The housing of a small planetary reducer sits between a motor and a gear case. Stations start at the motor's face.

- Motor: flange 94 mm square, pilot 80 x 15, four M5 screws on a 78 mm square, O-ring 80 x 2.
- Fixed ring gear, 80 mm outside, from 20 to 34 mm, with four M4 screws on a 70 mm circle. It pushes back with 12 N m at peak.
- Turning carrier: 54 mm across from 34 to 44 mm, then a 28 mm hub to 62 mm.
- Output bearing 17 x 40 x 12, 62 to 74 mm, held by a bore circlip on its motor side; a 21 mm shaft leaves beyond it.
- Gear case wall at 74 mm: 11 mm thick, bore 36 H7 behind a recess 60.4 x 4, whose first 1.5 mm are widened to 65.4 mm for a 60 x 2 O-ring, four M6 screws on a 56 mm square.
- Indoor dust and splashes. 400 are needed yearly.

The outside is square and everything inside is round, so I saw a 94 mm square extruded bar of 6061 and turn the rest. No casting tool is needed, but 94 mm with R8 corners is no stock size, so the bar needs its own extrusion die. A year's 400 take about 36 m of it, some 850 kg. The bar's R8 corners stay as they are.

One 80 mm bore takes both the motor's pilot and the ring gear, so the two are in line without a second fit. It ends at 34 mm in a shoulder that carries the ring's four M4 threads. Behind it the bore narrows to 62 mm, 4 mm clear of the carrier all round, and then to 40 mm for the bearing. The ring seat and bearing seat are bored in one chucking.

At the far end a 36 mm spigot, 10.5 mm long, centres the body in the gear case. It is turned while the body is held in the ring seat. The 60 mm step at its foot only carries the O-ring, and has play in its recess. The motor's O-ring lies in a groove 1.5 mm deep at the mouth.

CAD program (build123d, mm):

```python
"""Reducer body. Origin: the middle of the face that the motor is screwed to; z runs toward the gear case.

Names that end in _AT are stations from the gear case's far face, so the brief's 0 is MOTOR_AT, -118.
"""

import math
from build123d import *

LEAD_IN = 0.5  # chamfer at seats, spigots and shaft ends
SLIP = 0.02  # taken off a shaft or spigot that slides in by hand
PITCH = {3: 0.5, 4: 0.7, 5: 0.8, 6: 1, 8: 1.25}  # ISO coarse threads
THREAD_RUN_OUT = 4  # pitches of drilled hole under a blind thread
REDUCER_BEARING = (17, 40, 12)  # 6203
REDUCER_CLIP = dict(groove=42.5, slot=1.85, thick=1.75, lug=5.8, band=3.9, hole=2.5, gap=7)  # DIN 472 40
O_RING_GROOVE_W = 2.7
O_RING_GROOVE_DEPTH = 1.5
CASE_T = 33
PLATE_T = 11
PLATE_AT = -CASE_T
FRAME, FRAME_R, REDUCER_L = 94, 8, 74
SPIGOT_D, SPIGOT_H, SPIGOT_MOUTH_D = 36, 10.5, 28  # centres the reducer in the gear case wall
STEP_D, STEP_H, BEARING_RELIEF = 60, 3.8, (35, 1)  # the step at the spigot's foot only carries the O-ring
REDUCER_SCREW_SQUARE = 56
REDUCER_THREAD = 13
RING_D = 80
RING_SCREWS = 4
RING_PCD = 70
RING_THREAD = 8
CARRIER_T = 10
CARRIER_HUB_L = 18
CARRIER_ROOM_D, CARRIER_ROOM_DEPTH = 62, 22
REDUCER_AT = PLATE_AT - PLATE_T
REDUCER_BEARING_AT = REDUCER_AT - REDUCER_BEARING[2]
CARRIER_AT = REDUCER_BEARING_AT - CARRIER_HUB_L - CARRIER_T  # the ring gear's seat, level with the start of the carrier's disc
MOTOR_SCREW_SQUARE, MOTOR_THREAD = 78, 11
MOTOR_AT = REDUCER_AT - REDUCER_L
BASE = (Align.CENTER, Align.CENTER, Align.MIN)


def ring_of(pcd, count, start=0):
    return [(pcd / 2 * math.cos(a), pcd / 2 * math.sin(a)) for a in (math.radians(start + k * 360 / count) for k in range(count))]


def square_of(side, x=0):
    return [(x + a * side / 2, b * side / 2) for a, b in ((1, 1), (-1, 1), (-1, -1), (1, -1))]


def contour(origin, *corners):
    """A closed half section as (diameter, z), from corners (diameter, station) or (diameter, station, chamfer)."""
    points = [Vector(c[0] / 2, c[1] - origin) for c in corners]
    result = []
    for k, (corner, point) in enumerate(zip(corners, points)):
        neighbours = (points[k - 1], points[(k + 1) % len(points)])
        result += [point + (n - point).normalized() * corner[2] for n in neighbours] if len(corner) > 2 else [point]
    return [(2 * p.X, p.Y) for p in result]


def half_section(points):
    return Face(Wire.make_polygon([(d / 2, 0, z) for d, z in points]))


def turned(points):
    return Solid.revolve(half_section(points), 360, Axis.Z)


def groove(clip, open_d, z):
    """The room of a square groove, which starts at z."""
    return turned([(clip["groove"], z), (open_d, z), (open_d, z + clip["slot"]), (clip["groove"], z + clip["slot"])])


def tapped(d, depth):
    """The room of a blind thread that goes down from z = 0."""
    core, floor = d - PITCH[d], -depth - THREAD_RUN_OUT * PITCH[d]
    return turned([(0, 0), (d, 0), (d, -depth), (core, -depth), (core, floor), (0, floor)])


CARRIER_ROOM_AT = CARRIER_AT + CARRIER_ROOM_DEPTH
MOTOR_GROOVE_D, MOTOR_GROOVE_AT = RING_D + 2 * O_RING_GROOVE_W, MOTOR_AT + O_RING_GROOVE_DEPTH
REDUCER_ROOM = contour(
    MOTOR_AT,
    (0, MOTOR_AT), (MOTOR_GROOVE_D, MOTOR_AT), (MOTOR_GROOVE_D, MOTOR_GROOVE_AT), (RING_D, MOTOR_GROOVE_AT, LEAD_IN), (RING_D, CARRIER_AT),
    (CARRIER_ROOM_D, CARRIER_AT), (CARRIER_ROOM_D, CARRIER_ROOM_AT), (REDUCER_BEARING[1], CARRIER_ROOM_AT, LEAD_IN), (REDUCER_BEARING[1], REDUCER_AT),
    (BEARING_RELIEF[0], REDUCER_AT), (BEARING_RELIEF[0], REDUCER_AT + BEARING_RELIEF[1]), (SPIGOT_MOUTH_D, REDUCER_AT + BEARING_RELIEF[1]),
    (SPIGOT_MOUTH_D, REDUCER_AT + SPIGOT_H), (0, REDUCER_AT + SPIGOT_H),
)
REDUCER_GROOVE_Z = REDUCER_BEARING_AT - REDUCER_CLIP["slot"] - MOTOR_AT

with BuildPart() as body:
    with BuildSketch():
        RectangleRounded(FRAME, FRAME, FRAME_R)
    extrude(amount=REDUCER_L)
    Cylinder(STEP_D / 2, REDUCER_L + STEP_H, align=BASE)
    chamfer(body.edges().sort_by(Axis.Z)[-1], LEAD_IN)
    Cylinder((SPIGOT_D - SLIP) / 2, REDUCER_L + SPIGOT_H, align=BASE)
    chamfer(body.edges().sort_by(Axis.Z)[-1], LEAD_IN)
    revolve(half_section(REDUCER_ROOM), Axis.Z, mode=Mode.SUBTRACT)
    add(groove(REDUCER_CLIP, SPIGOT_MOUTH_D, REDUCER_GROOVE_Z), mode=Mode.SUBTRACT)
    with Locations(*[(x, y, REDUCER_L) for x, y in square_of(REDUCER_SCREW_SQUARE)]):
        add(tapped(6, REDUCER_THREAD), mode=Mode.SUBTRACT)
    with Locations(*[Location((x, y, 0), (180, 0, 0)) for x, y in square_of(MOTOR_SCREW_SQUARE)]):
        add(tapped(5, MOTOR_THREAD), mode=Mode.SUBTRACT)
    with Locations(*[Location((x, y, CARRIER_AT - MOTOR_AT), (180, 0, 0)) for x, y in ring_of(RING_PCD, RING_SCREWS)]):
        add(tapped(4, RING_THREAD), mode=Mode.SUBTRACT)

result = body.part
```
